- Closes the end of a row of four batteries on a robot's steel floor.
- Datum: the floor's top, and the row's end face at its nominal length. The row may turn out 8 mm longer or shorter.
- A foam pad, 200 × 24 mm, is glued to this part and squeezed to 3.5 mm against the last battery, centred 18 mm above the floor.
- Two M6 threads in the floor lie 25.5 mm beyond the row, 45 mm each side of the centre line.
- On the centre line, 57.5 mm beyond the row, stands a rod with a 15 mm flange. Stay clear of it at every setting.
- Load: 215 N along the row in an emergency stop.
- 60 a year.

An angle with slots follows the row's length. It is folded from 2 mm S235 and powder coated.

The upright leg is 32 mm high and 200 mm long, to back the whole pad. The push bends it by 215 × 16 / 133 mm³ = 26 MPa, so it needs no gussets.

Two slots, 6.6 mm wide, give the M6 screws 8 mm of travel each way. The foot is 38 mm long: it leaves 4.7 mm of steel beyond the slots, and at full travel it ends 49.5 mm from the nominal row, 0.5 mm short of the rod's flange.

To fit it, push it against the batteries until the foam gives, then tighten both screws.

The model, in build123d:

```python
"""Battery stop. An angle behind the row of batteries, on slots.

x = 0 is the face that takes the pad, 3.5 mm beyond the nominal row; z = 0 is the floor's top."""

from build123d import *

SHEET = 2
CLEAR = {3: 3.4, 4: 4.5, 5: 5.5, 6: 6.6, 8: 9, 10: 11}
AXLE_X = 188
TROUGH_HALF = 68
BATTERY, BLOCKS = (77, 267, 170), 4  # 6-EVF-32
PAD = (200, 24, 5)
PAD_SQUEEZED = 3.5
ROW_FROM = AXLE_X + TROUGH_HALF + PAD_SQUEEZED
ROW_TO = ROW_FROM + BLOCKS * BATTERY[0]
STOP_H, STOP_FOOT, STOP_SCREW, STOP_TRAVEL = 32, 38, (22, 45), 8  # slid against the row, whose length varies by as much
STOP_X = ROW_TO + PAD_SQUEEZED


def folded(line, t, r=None):
    """The section of a sheet that lies to the left of a line of corners, bent at the inside radius r."""
    r = r or t
    corners = [Vector(p) for p in line]
    ways = [(b - a).normalized() for a, b in zip(corners, corners[1:])]
    lefts = [Vector(-w.Y, w.X) for w in ways]
    mitres = [lefts[0], *((a + b) / (1 + a.dot(b)) for a, b in zip(lefts, lefts[1:])), lefts[-1]]
    back = [p + m * t for p, m in zip(corners, mitres)]
    outside = [a.cross(b).Z > 0 for a, b in zip(ways, ways[1:])]
    with BuildSketch() as section:
        with BuildLine():
            FilletPolyline(corners, radius=[r + t * o for o in outside])
            FilletPolyline(back, radius=[r + t * (not o) for o in outside])
            Line(corners[0], back[0])
            Line(corners[-1], back[-1])
        make_face()
    return section.sketch


STOP_SCREWS = [(STOP_X + STOP_SCREW[0], side * STOP_SCREW[1]) for side in (-1, 1)]

with BuildPart() as stop:
    extrude(Plane.XZ * folded([(0, STOP_H), (0, 0), (STOP_FOOT, 0)], SHEET), PAD[0] / 2, both=True)
    with BuildSketch():
        with Locations([(x - STOP_X, y) for x, y in STOP_SCREWS]):
            SlotCenterToCenter(2 * STOP_TRAVEL, CLEAR[6])
    extrude(amount=SHEET, mode=Mode.SUBTRACT)

result = stop.part
```
